Needed: 20,000 covers a year for the encoder on a servo motor's rear end, proof against coolant spray (IP65) and parcel knocks. The cover also carries the encoder's socket. Datum: the motor's flat rear face and the shaft axis, angles counter-clockwise seen from the rear.

- Motor face: M3 threads at radius 45, at 45°, 135°, 235° and 305°.
- Inside: an encoder 65 mm across; its board's plug reaches 29.3 mm from the face, with wires looping to 33.7 mm.
- Socket: points up, axis 20 mm behind the face and 9.5 mm left seen from the rear. Flange 25 mm square with a 1 mm rubber gasket under it, M3 screws 19 mm apart, body 13 mm across, wires below.
- The cover must come off with the socket attached, and may stand up to 50 mm behind the face.

A deep cup with a flat for the socket is a natural die casting, and A380 takes knocks that would crack a thin plastic lid.

The cup is 78 mm across with 3 mm walls, which leaves 3.5 mm round the encoder at the mouth, and 0.7 mm on the socket's side. It is 38.2 mm deep outside and 35.2 mm inside, so the wire loops clear its end.

A groove in the mouth, 1.2 mm deep, squeezes a 1.5 mm O-ring on the motor's face by a fifth. The four screws stand outside it in ears, so their holes need no seal. The uneven angles let the cover fit only with its socket up.

The socket sits on a machined flat 40 mm above the axis, where its gasket seals the hole round its body. Below it the inside is flattened too, leaving about 7 mm of metal, enough for blind M3 threads that don't open a path for water.

The model, in OpenSCAD:

```openscad
// Encoder cover.

$fn = 96;

DRAFT = 1;
STOCK = 0.5;  // on every face that is machined
ENCODER_L = 38.2;
CAN_D = 78;
CAN_WALL = 3;
CAN_FLANGE = [85, 4];
CAN_GROOVE = [76.4, 80.6, 1.2];  // its 75 mm O-ring is stretched 2% and stays in
CAN_SCREW_R = 45;
CAN_ANGLES = [45, 135, 235, 305];  // uneven: the cover fits only with its receptacle up
CAN_EAR_R = 4.5;
CAN_PAD = [27, 40];  // width, height above the axis
CAN_CEILING = 33.2;
SIGNAL_AT = 20;  // CM10-R10P receptacle
SIGNAL_OFFSET = 9.5;
SIGNAL_HOLES = 19;
SIGNAL_TAIL_D = 13;
M3_PITCH = 0.5;
M3_HOLE = 3.4;
SIGNAL_TAP = [3, 4.2, 5];  // size, thread depth, drilled depth
BIG_FN = 192;
eps = 0.01;

function slope(height, angle) = height * tan(angle);
function unit(v) = v / norm(v);
function xy(p) = [p[0], p[1]];

// The arc of radius r that rounds corner b between its neighbours a and c.
function blend(a, b, c, r) =
    let (
        u = unit(a - b),
        v = unit(c - b),
        half = acos(u * v) / 2,
        centre = b + unit(u + v) * r / sin(half),
        p = b + u * r / tan(half) - centre,
        q = b + v * r / tan(half) - centre,
        sweep = 180 - 2 * half,
        steps = ceil(6 * sqrt(r))
    )
    [for (i = [0:steps])
        centre + (p * sin(sweep * (1 - i / steps)) + q * sin(sweep * i / steps)) / sin(sweep)];

// The solid of revolution about z of an outline given as [radius, z], or [radius, z, fillet].
module turned(points) {
    n = len(points);
    rotate_extrude()
        polygon([for (i = [0:n - 1])
            each (len(points[i]) == 3
                ? blend(xy(points[(i + n - 1) % n]), xy(points[i]), xy(points[(i + 1) % n]), points[i][2])
                : [points[i]])]);
}

// A blind tapped hole that goes down from z = 0.
module tapped_hole(size, pitch, thread, drilled) {
    core = (size - pitch) / 2;
    turned([[0, eps], [size / 2, eps], [size / 2, -thread], [core, -thread],
            [core, -drilled], [0, -drilled - slope(core, 20)]]);
}

module can_room() {
    rim = CAN_D / 2 - CAN_WALL;
    deep = ENCODER_L - CAN_WALL;
    difference() {
        turned([[0, -STOCK], [rim, -STOCK], [rim - slope(deep, DRAFT), deep, 2], [0, deep]], $fn = BIG_FN);
        // a thicker wall takes the receptacle's screws
        translate([0, CAN_CEILING, 0])
            rotate([DRAFT, 0, 0])
                translate([-50, 0, -10])
                    cube([100, 20, 60]);
    }
}

module can_groove() {
    turned([[CAN_GROOVE[0] / 2 - 0.1, -STOCK], [CAN_GROOVE[0] / 2, CAN_GROOVE[2]],
            [CAN_GROOVE[1] / 2, CAN_GROOVE[2]], [CAN_GROOVE[1] / 2 + 0.1, -STOCK]], $fn = BIG_FN);
}

module can() {
    rim = CAN_FLANGE[0] / 2;
    high = CAN_FLANGE[1];
    turned([[0, -STOCK], [rim, -STOCK], [rim - slope(high + STOCK, 2), high],
            [CAN_D / 2 - slope(high + STOCK, DRAFT), high, 1],
            [CAN_D / 2 - slope(ENCODER_L + STOCK, DRAFT), ENCODER_L, 4], [0, ENCODER_L]], $fn = BIG_FN);
}

// pad for the receptacle
module can_pad() {
    width = CAN_PAD[0] + 1.2;
    depth = 18;
    r = 1.5;
    height = SIGNAL_AT + CAN_PAD[0] / 2 + STOCK;
    translate([-SIGNAL_OFFSET, CAN_PAD[1] + STOCK + slope(ENCODER_L, DRAFT) / 2, -STOCK])
        hull()
            for (x = [r - width / 2, width / 2 - r], y = [r - depth, -r])
                translate([x, y, 0])
                    cylinder(h = height, r1 = r, r2 = r - slope(height, DRAFT));
}

// four ears
module can_ears() {
    height = CAN_FLANGE[1] + STOCK;
    for (angle = CAN_ANGLES)
        rotate(angle)
            hull()
                for (x = [CAN_SCREW_R - 2 * CAN_EAR_R, CAN_SCREW_R])
                    translate([x, 0, -STOCK])
                        cylinder(h = height, r1 = CAN_EAR_R, r2 = CAN_EAR_R - slope(height, 2));
}

module can_casting() {
    difference() {
        union() {
            can();
            can_pad();
            can_ears();
        }
        can_room();
        can_groove();
    }
}

// The receptacle's seat, hole and screw holes, with z out of the pad.
module signal_cuts() {
    seat = [CAN_PAD[0] + 4, 2 * (SIGNAL_AT - CAN_FLANGE[1] - 1), 3];
    translate([-seat[0] / 2, -seat[1] / 2, 0])
        cube(seat);
    translate([0, 0, -14])
        cylinder(h = 14 + eps, r = SIGNAL_TAIL_D / 2 + 0.25);
    for (x = [-1, 1], y = [-1, 1])
        translate([x * SIGNAL_HOLES / 2, y * SIGNAL_HOLES / 2, 0])
            tapped_hole(SIGNAL_TAP[0], M3_PITCH, SIGNAL_TAP[1], SIGNAL_TAP[2]);
}

difference() {
    can_casting();

    // machined mounting face
    translate([-60, -60, -10])
        cube([120, 120, 10]);

    for (angle = CAN_ANGLES)
        rotate(angle)
            translate([CAN_SCREW_R, 0, -1])
                cylinder(h = CAN_FLANGE[1] + 2, d = M3_HOLE);

    translate([-SIGNAL_OFFSET, CAN_PAD[1], SIGNAL_AT])
        rotate([90, 0, 180])
            signal_cuts();
}
```
